Four status lamps on a robot's wrist each need a small window that spreads and tints the light, keeps splashes out and survives being knocked. That is 4,000 windows a year.

Take the underside of the plastic cap as zero, up being outward. The opening there is a slot with round ends, 10 x 4 mm, and it narrows by 1.5° a side up to the outer surface at 2 mm. That surface is the floor of a groove; the cap's face beside it is at 3 mm, and nothing should stand above it. The lamp's circuit board lies 4.5 mm below zero. Beside each opening a rib of the cap runs down from the underside, where its root is rounded by 0.6 mm. At the closest of the four, the rib's corner lies 4.5 mm along the slot and 2.7 mm across it from the opening's middle. The window goes in from inside and must not be pushed out or in by a finger.

Knocks and light together point to polycarbonate, tinted and injection moulded; the piece is far too small and too numerous to machine.

The body is a slot of 9.9 x 3.9 mm with the same 1.5° taper as its opening, so it keeps 0.05 mm all round for adhesive over the whole depth. It is 2.5 mm high. That brings it 0.5 mm out of the groove's floor, where light also leaves sideways, and still 0.5 mm below the cap's face.

A flange of 11 x 5 mm, 1 mm thick, bears on the cap's underside. It stops the lens from coming out, gives the adhesive a flat ring that seals and holds against a push inward, and offers a place for the gate that nobody sees. It stays 3.5 mm above the board.

The ribs set the flange's size. One of 12 x 6 mm would not lie flat at every opening: its round end would pass the closest rib by only 0.06 mm, land on the rounding at the rib's root and be held about 0.3 mm off the underside. At 11 x 5 mm the flange still overlaps the opening's edge by 0.5 mm all round and passes the rib by over 0.5 mm; the last 0.03 mm of the rounding is lost in the adhesive.

The part in build123d (millimetres):

```python
"""Lens."""

from collections import namedtuple
from build123d import *

Bolts = namedtuple("Bolts", "d length circle count start")  # screws, pins or pillars, evenly spaced from the angle start
EDGE = 0.5  # by which the lens stands out of the groove's floor
DRAFT = 1.5


class SMALL:
    """Sizes of the robot's wrist joints. The lens uses only cap_wall, the thickness of the cap."""

    name = "Small"
    barrel, wall, skirt = 82, 3, 2
    branch_z, branch_x, blend = 61, 55, 3
    cap_seam, cap_z, cap_top, cap_wall, cap_edge = 95, 126, 79, 2, 1
    neck, rebate, band = 80, 5.5, 1.2
    band_grip = 0.8
    socket, spigot, spigot_bore, link_wall = 68, 7, 55, 4
    seam_screws, seam_screw_z = Bolts(2.5, 8, 72.2, 12, 15), 3
    seam_pin = Bolts(2.5, 8, 56, 1, 0)
    branch_bore, branch_floor, window = 70, 29, (18, 69, 92)
    flange_recess, flange_floor, collar = 36, 2.5, 73
    roller = (30, 55, 10, 42.1, 3.8)
    roller_z, pilot, hub_shoulder, cup_room = 7.5, 2.5, (36, 2), 0.8
    output_seal, input_seal, tube_seal = (38, 46, 4), (24, 32, 4), (12, 16, 3)
    case, case_bore, waist, o_ring, cord = 75, 45, (63, 21, 36), 71, 1.5
    gear_size, teeth, spline, boss, cup_bore = 17, 43.2, (60, 6.5), (27.2, 3.6), 14  # strain wave cup set 17-100
    gear_length, gear_hub, gear_play = 32.5, 4.6, 0.03
    tube, tube_bore = 12, 10
    bearing, tube_bearing, bearing_boss = (25, 32, 4), (12, 18, 4), 35.5
    plate, nose, shaft_bore, shaft_collar = 4, 0, 13, (29, 1)
    stator, stack, winding, stator_bore, rotor_bore, stator_rim = 50, 14, 4, 35, 26, 1.6
    carrier, carrier_flange, ledge, rear_seat = 61, 9, 6, 3.5
    brake, disc, square, shaft_end = (44, 12), 34, 22, 21
    encoder, board, board_hole = 30, 60.5, 14
    flange_screws = Bolts(4, 20, 21, 6, 30)
    clamp_screws = Bolts(2.5, 10, 65, 8, 22.5)
    cup_screws = Bolts(3, 10, 20, 6, 0)
    ledge_screws = Bolts(3, 25, 68, 8, 0)
    spline_screws = Bolts(3, 16, 54, 12, 15)
    carrier_screws = Bolts(2.5, 12, ledge_screws.circle, 2, 67.5)
    guide_pins, guide_depth = Bolts(3, 30, ledge_screws.circle, 2, 157.5), 8
    cam_screws = Bolts(2, 8, 20, 6, 0)
    brake_screws = Bolts(2, 16, 39.5, 3, 0)
    low_pillars = Bolts(2.5, 20, 54, 4, 45)
    high_pillars = low_pillars._replace(length=6)
    board_screws = low_pillars._replace(length=6)
    cap_screws = Bolts(2.5, 6, 68, 4, 22.5)
    cap_pillars = cap_screws._replace(length=55)
    lead_r, lead_root_r, lead_notch_r, lead, wire, bend = 24.5, 22.5, 18.5, 2.8, 2, 10
    socket_size, side_plug_x, drop_x = (7, 7.5, 5.5), 18, 36
    rated, peak, speed = 24, 54, 223


LENS = (4, 10)


def lens_body(play, height):
    with BuildPart() as body:
        with BuildSketch():
            SlotOverall(LENS[1] - play, LENS[0] - play, rotation=90)
        extrude(amount=height, taper=DRAFT)
    return body.part


with BuildPart() as lens:
    add(lens_body(0.1, SMALL.cap_wall + EDGE))
    with BuildSketch():
        SlotOverall(LENS[1] + 1, LENS[0] + 1, rotation=90)  # a wider flange would land on the rounding at a rib's root
    extrude(amount=-1, taper=-DRAFT)

result = lens.part
```
